This part closes the inner end of a sheet-steel hood on a tilting table, carries the hood, and holds the equipment inside. Zero is the tilt axis; x rearward, y up; millimetres.

It lies against a ring support with six M5 threads on a 276 circle, the first at 0°. A 198 journal turns through it. A fixed 12 stop pin, which takes hard knocks, passes at radius 138, 25°. The hood is 2 thick and 120 deep. Its outside spans x −151 to 250 and y −185 to 151, with a 151 radius about zero at the upper front.

Fixings, with nuts fitted from inside:
- valve, M3: (136.5, −107), (171.5, −107)
- pressure switch, M3: (164, −51.5), (164, −31.5)
- cable clip, M5: (218, −24)
- earth, M4: (212, 42)
- loop bracket, M5: (197.8, −18.3), (210.2, 8.3)

Fixings, with screws:
- sensor bracket, M5: radius 173, 8 either side of 25°
- cable clip, M5: (238, 124)

Coolant outside; 300 a year.

One flat plate does all of this, and laser cutting places every hole in the same run, with no drilling jig. It is S235, which welds to the steel hood, and its outline follows the hood's outside. At 3 mm it is thicker than the hood's 2 mm, because the whole hood hangs from it.

- **Mounting:** six 5.5 mm holes on the 276 mm circle.
- **Journal:** a 204 mm opening leaves 3 mm all round.
- **Stop pin:** a 13 mm hole leaves 0.5 mm all round, so knocks go into the support and not into the plate.
- **Valve, switch, one clip, earth and loop bracket:** eight holes of 3, 4 and 5 mm for pressed-in, flush-head studs. Nuts then go on from inside with nobody holding a screw behind, and the studs fill their holes against coolant.
- **Sensor bracket:** two 6.4 mm holes for pressed-in M5 nuts.
- **Other clip:** one 5.5 mm hole for a screw.
- **Liquid gasket against coolant:** fitted dry, the plate would let it creep in along the threads of the sensor bracket's two nuts, through the 0.25 mm round the other clip's screw, and between plate and ring support to the journal opening. These three screws therefore go in with liquid gasket on their threads and under their heads, and the plate's seat on the support is coated with it too. Whoever undoes one of these joints later cleans it and puts on fresh gasket.

Powder coating follows welding, so the seams are covered too. The studs and nuts are masked for it: their threads must stay free, and the earth stud must stay bare metal to earth the hood.

The model, in FreeCAD:

```python
"""Back plate. Here the tilt axis stands at y 190, and the face against the ring support at z 209; z runs into the hood."""

import math

import FreeCAD as App
import Part
from FreeCAD import Vector


def polar(r, angle):
    return r * math.cos(math.radians(angle)), r * math.sin(math.radians(angle))


def panel_studs(*points):
    """Hole centres for the flush-head studs round the valve, from their offsets to PANEL."""
    x, y = PANEL
    return [Vector(x + u, y + v, 0) for u, v in points]


AXIS_HEIGHT = 190
CLINCH_HOLE = 6.4  # self-clinching nuts
BASE_RIGHT = 209
JOURNAL_D = 200
STOP_ANGLE = 25
STOP_R = 138
STOP_D = 12
DOG_CIRCLE, DOG_SCREWS = 188, (-27, -9, 9, 27)
SUPPORT_R = 151
PLATE_T = 3
HOOD_BACK = 250
HOOD_LOW = 5
HOOD_TOP = AXIS_HEIGHT + SUPPORT_R
CORNER_R = 4

AXIS = Vector(0, AXIS_HEIGHT, 0)
BACK_HOLES = [AXIS + Vector(*polar(STOP_R, 60 * k), 0) for k in range(6)]
STOP_AT = AXIS + Vector(*polar(STOP_R, STOP_ANGLE), 0)
BRACKET_PLACE = App.Placement(AXIS, App.Rotation(Vector(0, 0, 1), STOP_ANGLE))
BRACKET_NUTS = [BRACKET_PLACE.multVec(Vector(173, y, 0)) for y in (-8, 8)]
CLIP_HOLE = Vector(238, 314, 0)  # the sensors' cables lie in a clip behind this screw

PANEL = (154, 74)
SWITCH_AT = (3, 74.5)
VALVE_STUDS = panel_studs(*[(x, 9) for x in (-17.5, 17.5)])
SWITCH_STUDS = panel_studs(*[(SWITCH_AT[0] + 7, SWITCH_AT[1] + y) for y in (-10, 10)])
CLIP_STUDS = panel_studs((64, 92))
BOND_STUDS = panel_studs((58, 158))

LOOP_AT = (204, 185)
LOOP_ANGLE = 155
LOOP_PITCH = polar(DOG_CIRCLE / 2, (DOG_SCREWS[1] - DOG_SCREWS[0]) / 2)[1]  # half the spacing of the loop bracket's holes; its twin turns with the journal, under two screws 18° apart on a 188 circle
LOOP_PLACE = App.Placement(Vector(*LOOP_AT, 0), App.Rotation(Vector(0, 0, 1), LOOP_ANGLE))
LOOP_STUDS = [LOOP_PLACE.multVec(Vector(0, y, 0)) for y in (-LOOP_PITCH, LOOP_PITCH)]

# diameter, places
HOLES = [
    (5.5, BACK_HOLES),
    (CLINCH_HOLE, BRACKET_NUTS),  # open to the coolant side: their screws go in with liquid gasket
    (5.5, [CLIP_HOLE]),  # liquid gasket here too
    (JOURNAL_D + 4, [AXIS]),
    (STOP_D + 1, [STOP_AT]),
    (3, VALVE_STUDS),
    (3, SWITCH_STUDS),
    (5, CLIP_STUDS),
    (4, BOND_STUDS),
    (5, LOOP_STUDS),
]


def line(a, b):
    return Part.LineSegment(a, b).toShape()


def corner(centre, r, start):
    """A quarter circle, counterclockwise from the start angle."""
    return Part.Arc(*[centre + Vector(*polar(r, start + a), 0) for a in (0, 45, 90)]).toShape()


# outline, counterclockwise from the lower left corner
low_left = Vector(-SUPPORT_R, HOOD_LOW, 0)
low_back = Vector(HOOD_BACK, HOOD_LOW, 0)
outline = Part.Wire([
    line(low_left, low_back),
    line(low_back, Vector(HOOD_BACK, HOOD_TOP - CORNER_R, 0)),
    corner(Vector(HOOD_BACK - CORNER_R, HOOD_TOP - CORNER_R, 0), CORNER_R, 0),
    line(Vector(HOOD_BACK - CORNER_R, HOOD_TOP, 0), Vector(0, HOOD_TOP, 0)),
    corner(AXIS, SUPPORT_R, 90),
    line(Vector(-SUPPORT_R, AXIS_HEIGHT, 0), low_left),
])
plate = Part.Face(outline).extrude(Vector(0, 0, PLATE_T))

# the drills stand out 1 mm on both sides
drills = [Part.makeCylinder(d / 2, PLATE_T + 2, p - Vector(0, 0, 1)) for d, places in HOLES for p in places]

result = plate.cut(drills).translated(Vector(0, 0, BASE_RIGHT))
Part.show(result)
```
